We need a former for a brake coil: 1,230 turns of 0.24 mm enamelled wire, 24 V, running at up to 120 °C.

It drops into a ring-shaped room in a steel magnet, 25 mm inside, 40 outside and 18 deep, open at the front. Nothing may touch the armature that closes on the front face, so stay a little behind it. The coil is potted with epoxy afterwards.

Both leads go out through the room's floor. There the steel has a slot 5 mm wide, whose round end is centred 16.25 from the axis and which runs outward from there. The floor is 5 thick, and the leads turn outward within the slot to a small socket that starts 19.8 from the axis. The wires mustn't rub on the slot's edges, and the bobbin mustn't turn while the resin sets. Make 20,000 a year.

Wire needs room first. Walls of 1.1 leave a winding space 15.4 long and 6 deep, 93 mm². With its enamel the wire is about 0.27 across, so 1,230 turns take some 90 mm² if they lie in square rows, and less when the layers nest.

PBT with 30% glass insulates and stands 120 °C. The piece is injection-moulded on a core for its bore, with two slides that form the room between the flanges. For the slides, the flanges thin slightly toward both sides, and the bore widens by 0.55° toward the front.

The outside is 39.4 and the bore 25.1 at its narrow end, which leaves play for resin. The length of 17.6 keeps the front flange 0.4 behind the pole face.

At the back a collar, 4.8 across and 0.8 high, enters the 5 mm slot. It stops the bobbin from turning, and leads the wire's start past the floor's front edge. Behind that edge both leads turn outward to the socket, within the slot.

Only the wire's start can use the collar's 2.8 hole. The hole ends 17.65 from the axis, while the winding reaches 18.8 even when its layers nest, so the last turns cover the hole before the finish can go in. So a slit 1 wide runs from the hole outward, through collar and back flange to the rim, and the finish is laid in from outside. It passes the flange just beyond the collar, where the slit keeps it 2 away from the edges of the steel's slot. Hole and slit both widen toward the back, where the mould draws out of them.

The model, in CadQuery:

```python
"""Bobbin. z = 0 is the outer face of its front flange, 0.4 behind the pole face; z points to the room's floor, and the steel's slot runs toward +y."""

from math import radians, tan
import cadquery as cq

COIL_ROOM_BORE = 25
COIL_ROOM_D = 40
COIL_ROOM_R = (COIL_ROOM_BORE + COIL_ROOM_D) / 4
BOBBIN_D, BOBBIN_L, BOBBIN_WALL, BOBBIN_PLAY, BOBBIN_DRAFT = 39.4, 17.6, 1.1, 0.1, 0.55
LEAD_TUBE_D = 4.8
LEAD_TUBE_BORE = 2.8
LEAD_TUBE_L = 0.8
LEAD_SLIT_W = 1  # for the wire's finish, as the last turns cover the hole


def lean(height, angle):
    return height * tan(radians(angle))


BRAKE_LEADS = (0, COIL_ROOM_R)


def cored_hole(narrow_d, start, end, angle):
    """A moulded hole that widens from height start to height end."""
    wide_r = narrow_d / 2 + lean(abs(end - start), angle)
    return (
        cq.Workplane("XZ")
        .polyline([(0, start), (narrow_d / 2, start), (wide_r, end), (0, end)])
        .close()
        .revolve(360, (0, 0), (0, 1))
    )


BARREL_R = (COIL_ROOM_BORE + BOBBIN_PLAY) / 2 + BOBBIN_WALL


def bobbin_bore():
    return cored_hole(COIL_ROOM_BORE + BOBBIN_PLAY, BOBBIN_L, 0, BOBBIN_DRAFT)


def winding_room():
    """The room between the bobbin's flanges, which thin toward its sides."""
    thin = BOBBIN_WALL - lean(BOBBIN_D, BOBBIN_DRAFT)
    barrel = cq.Workplane("XY").circle(BARREL_R).extrude(BOBBIN_L)
    return (
        cq.Workplane("YZ")
        .polyline([
            (-BOBBIN_D, thin),
            (0, BOBBIN_WALL),
            (BOBBIN_D, thin),
            (BOBBIN_D, BOBBIN_L - thin),
            (0, BOBBIN_L - BOBBIN_WALL),
            (-BOBBIN_D, BOBBIN_L - thin),
        ])
        .close()
        .extrude(BOBBIN_D * 0.6, both=True)
        .cut(barrel)
    )


def lead_tube():
    return cq.Workplane(
        obj=cq.Solid.makeCone(LEAD_TUBE_D / 2, LEAD_TUBE_D / 2 - lean(LEAD_TUBE_L, BOBBIN_DRAFT), LEAD_TUBE_L)
    )


def lead_slit():
    """From the middle of the lead hole out past the rim, through back flange and collar; it widens toward the back, as the hole does."""
    narrow = LEAD_SLIT_W / 2
    wide = narrow + lean(BOBBIN_WALL + LEAD_TUBE_L, BOBBIN_DRAFT)
    return (
        cq.Workplane("XZ")
        .polyline([(-narrow, -BOBBIN_WALL), (narrow, -BOBBIN_WALL), (wide, LEAD_TUBE_L), (-wide, LEAD_TUBE_L)])
        .close()
        .extrude(-BOBBIN_D / 2)
    )


leads = (*BRAKE_LEADS, BOBBIN_L)

result = (
    cq.Workplane("XY")
    .circle(BOBBIN_D / 2)
    .extrude(BOBBIN_L)
    .cut(bobbin_bore())
    .cut(winding_room())
    .union(lead_tube().translate(leads))
    .cut(cored_hole(LEAD_TUBE_BORE, -BOBBIN_WALL, LEAD_TUBE_L, BOBBIN_DRAFT).translate(leads))
    .cut(lead_slit().translate(leads))
)
```
